- Carries a rubber foot at the open end of a robot's hollow shin.
- Datum: the knee axis, measured along the shin's middle line.
- The shin's two flanks are 25 mm wide and lean in 7° each. At 105.7 mm their inner faces are 35 mm apart, and there each has two 3.4 mm holes, 13 mm apart across its width. They end at 116 mm.
- A cover closes one side of the shin, 14 mm from the middle plane; the other side is open.
- The foot is 20 mm across and 10 mm high, with an M4 screw up its middle. It seats at 119.5 mm, square to the shin.
- Loads at the sole: 13 N upward when walking, 53 N sideways in any direction when a drive stalls (3.43 N m at the hip, whose upright axis is 64 mm from the foot when walking).
- Floors and desks indoors. 3,600 a year.

The foot needs a flat seat across a tapered opening, and the shin already offers four holes. A splayed U fits inside: a base for the foot and two legs that follow the 7 degree flanks. It is laser-cut and folded from 1.2 mm 5052, then tumbled and powder-coated.

The base is 25 mm wide, which matches the flanks and stays clear of the cover. A sideways 53 N at the sole, towards one flank, acts about 10.6 mm from the middle of the sheet and bends the base with 562 N mm, half to each side. Across the 4.5 mm hole that gives about 57 MPa, so thicker sheet isn't needed.

Each leg stands 0.15 mm inside its flank for the coat and the folds; the screws close that gap. The legs are 20.5 mm long, which leaves 8.7 mm of metal from the 3.4 mm holes' centres to the free end. The folds have an inside radius of 1.2 mm, and the free corners are rounded to 2 mm.

CAD program (FreeCAD, mm):

```python
"""Foot bracket. A splayed U inside the shin's end, drawn in the shin's frame."""

import math
import FreeCAD as App
import Part
from FreeCAD import Vector

TIBIA = 119.5
THIN, THICK = 1.2, 1.5
FORK_GAP = 0.15  # on each side of a fork or channel, for the coat and the scatter of the folds; the screws draw it shut
M3_CLEAR = 3.4
M4_CLEAR = 4.5
DISC_OUT = 25
FORK = DISC_OUT + FORK_GAP  # half the shin's inside width at the knee, before its flanks lean in
CHEEK_W, TAPER = 25, 7
KINK_X = 43.5
FOOT_SCREW_AT, FOOT_SCREW_PITCH = 62.5, 13
FOOT_LEG = 20.5
X = Vector(1, 0, 0)
Y = Vector(0, 1, 0)
Z = Vector(0, 0, 1)


def sin(a):
    return math.sin(math.radians(a))


def cos(a):
    return math.cos(math.radians(a))


def flank(inset=0):
    """Inside face of a shin's tapered flank: its start at the kink, the way to the foot, and the way out."""
    run, out = Vector(cos(TAPER), -sin(TAPER), 0), Vector(sin(TAPER), cos(TAPER), 0)
    return Vector(KINK_X, FORK - THICK, 0) + out * (THICK - inset), run, out


start, run, out = flank(FORK_GAP)
bend_at = (TIBIA - 2 * THIN - (start - out * (2 * THIN)).x) / run.x  # along the flank
centre = start + run * bend_at - out * (2 * THIN)
leg_end = start + run * (bend_at - FOOT_LEG)
middle = (X + out).normalize()  # halfway round the fold

# Half of the U, from the leg's free end round the fold to the middle of the plate
outer = [leg_end, centre + out * (2 * THIN), centre + X * (2 * THIN), Vector(TIBIA, 0, 0)]
inner = [Vector(TIBIA - THIN, 0, 0), centre + X * THIN, centre + out * THIN, leg_end - out * THIN]
section = Part.Wire([
    Part.LineSegment(outer[0], outer[1]).toShape(),
    Part.Arc(outer[1], centre + middle * (2 * THIN), outer[2]).toShape(),
    Part.LineSegment(outer[2], outer[3]).toShape(),
    Part.LineSegment(outer[3], inner[0]).toShape(),
    Part.LineSegment(inner[0], inner[1]).toShape(),
    Part.Arc(inner[1], centre + middle * THIN, inner[2]).toShape(),
    Part.LineSegment(inner[2], inner[3]).toShape(),
    Part.LineSegment(inner[3], outer[0]).toShape(),
])
section.translate(Z * (-CHEEK_W / 2))
half = Part.Face(section).extrude(Z * CHEEK_W)

# Round the corners of the leg's free end
corners = [e for e in half.Edges if abs(e.Length - THIN) < 1e-4 and e.CenterOfMass.y > 1]
half = half.makeFillet(2, corners)

for z in (FOOT_SCREW_PITCH / 2, -FOOT_SCREW_PITCH / 2):
    screw_at = start + run * FOOT_SCREW_AT + Z * z
    half = half.cut(Part.makeCylinder(M3_CLEAR / 2, 3 * THIN, screw_at + out * THIN, out * -1))

bracket = half.fuse(half.mirror(Vector(0, 0, 0), Y)).removeSplitter()
bracket = bracket.cut(Part.makeCylinder(M4_CLEAR / 2, 3 * THIN, Vector(TIBIA - 2 * THIN, 0, 0), X))

result = bracket
Part.show(result)
```
